This plate closes the back of a mixer's drive housing and carries the motor. Origin: the drum's tilt axis, at the outer face of the pivot support; x sideways, y up, z toward the motor.

- Support: a steel web with a flat 35 mm wide, from y = −273 to −19, at z = 0.
- A 41.5 mm journal turns on the axis and passes through.
- Motor bracket: two M8 bolts at x = ±70, y = −169, sliding 10.5 mm up and down to tighten a belt. Its feet need flat support out to x = ±82 and down to y = −204.
- Motor 5.5 kg, belt pull 300 N.
- Plastic cover: its rim's inside has 137 mm radius about y = 0 and y = −143. Its screw bosses end at z = 6, at (±92, 92), (±130, −71.5) and (±92, −235). The 4.2 mm screws come from behind, with 3.4 mm heads.
- M4 earth stud at (45, −219).
- Splashes; 20,000 a year.

One plate has to meet two levels: the support at z = 0 and the cover's bosses at z = 6. I press it from 2 mm DC01 with a sunk field. The field lies on the support, and the rim stands 4 mm higher, so its front face meets the bosses. The step stiffens the sheet, and the cover screws' heads lie within its depth behind the rim.

The field has 104 mm radius about the same two centres as the outline. At x = 82 it stays flat down to y = −206, so the bracket's feet rest on it over their whole travel. The step slopes at 30°, shallow enough for one pressing.

The outline has 136 mm radius, 1 mm inside the cover's rim. Two upright slots, 30 × 9 mm, give the bolts their 21 mm of travel. A 46 mm hole leaves the journal more than 2 mm all round. Holes and slots are pierced after forming, so they keep their shape. The plate is welded to the support and powder coated. Powder insulates, so a spot of 10 mm diameter round the earth stud's hole is masked on the front face: there the stud's washer clamps on bare steel and earths the plate and the support. The support is bolted to the mixer's frame with powder between them, so the frame can't count on this earth.

The model, in CadQuery:

```python
"""Back plate."""

from math import cos, radians, sin, tan
import cadquery as cq

AXIS_Z = 867
M8_CLEAR = 9
PLATE_T = 2
PLATE_R = 136
FIELD_R = 104
FIELD_RISE = 4
FIELD_SLOPE = 30
PLATE_HOLE = 46
HOUSING_Z = (724, AXIS_Z)  # centres of the two round ends
MOTOR_BOLT_Y, MOTOR_BOLT_Z, MOTOR_SLOT = 70, 698, 30
COVER_SCREW_R = 130
EARTH = (45, 648 - AXIS_Z)  # earth stud

HOUSING_L = HOUSING_Z[1] - HOUSING_Z[0]


def oval(r, z=0):
    """The housing's outline at radius r; y counts from the tilt axis."""
    return (
        cq.Workplane("XY", origin=(0, sum(HOUSING_Z) / 2 - AXIS_Z, z))
        .slot2D(HOUSING_L + 2 * r, 2 * r, 90)
    )


COVER_SCREWS = [
    (COVER_SCREW_R * cos(radians(angle)), z - AXIS_Z + COVER_SCREW_R * sin(radians(angle)))
    for z, angles in ((HOUSING_Z[0], (225, 315)), (sum(HOUSING_Z) / 2, (0, 180)), (HOUSING_Z[1], (45, 135)))
    for angle in angles
]


def plate_form(inset):
    """What lies on the cover's side of the back plate's outer (inset 0) or inner (inset PLATE_T) face."""
    r = FIELD_R - inset * tan(radians(FIELD_SLOPE / 2))
    top_r = r + FIELD_RISE / tan(radians(FIELD_SLOPE))
    return (
        oval(r, inset)
        .workplane(offset=FIELD_RISE)
        .slot2D(HOUSING_L + 2 * top_r, 2 * top_r, 90)
        .loft(ruled=True)
        .union(oval(PLATE_R + 20, inset + FIELD_RISE).extrude(20 - inset))
    )


plate = (
    plate_form(0)
    .cut(plate_form(PLATE_T))
    .intersect(oval(PLATE_R).extrude(20, both=True))
)

holes = (
    cq.Workplane("XY")
    .circle(PLATE_HOLE / 2)
    .extrude(20, both=True)
)
screw_holes = (
    cq.Workplane("XY")
    .pushPoints(COVER_SCREWS + [EARTH])
    .circle(4.5 / 2)
    .extrude(20, both=True)
)
motor_slots = (
    cq.Workplane("XY")
    .pushPoints([(y, MOTOR_BOLT_Z - AXIS_Z) for y in (-MOTOR_BOLT_Y, MOTOR_BOLT_Y)])
    .slot2D(MOTOR_SLOT, M8_CLEAR, 90)  # the motor slides down to tighten the belt
    .extrude(PLATE_T)
)

result = plate.cut(holes).cut(screw_holes).cut(motor_slots)
```
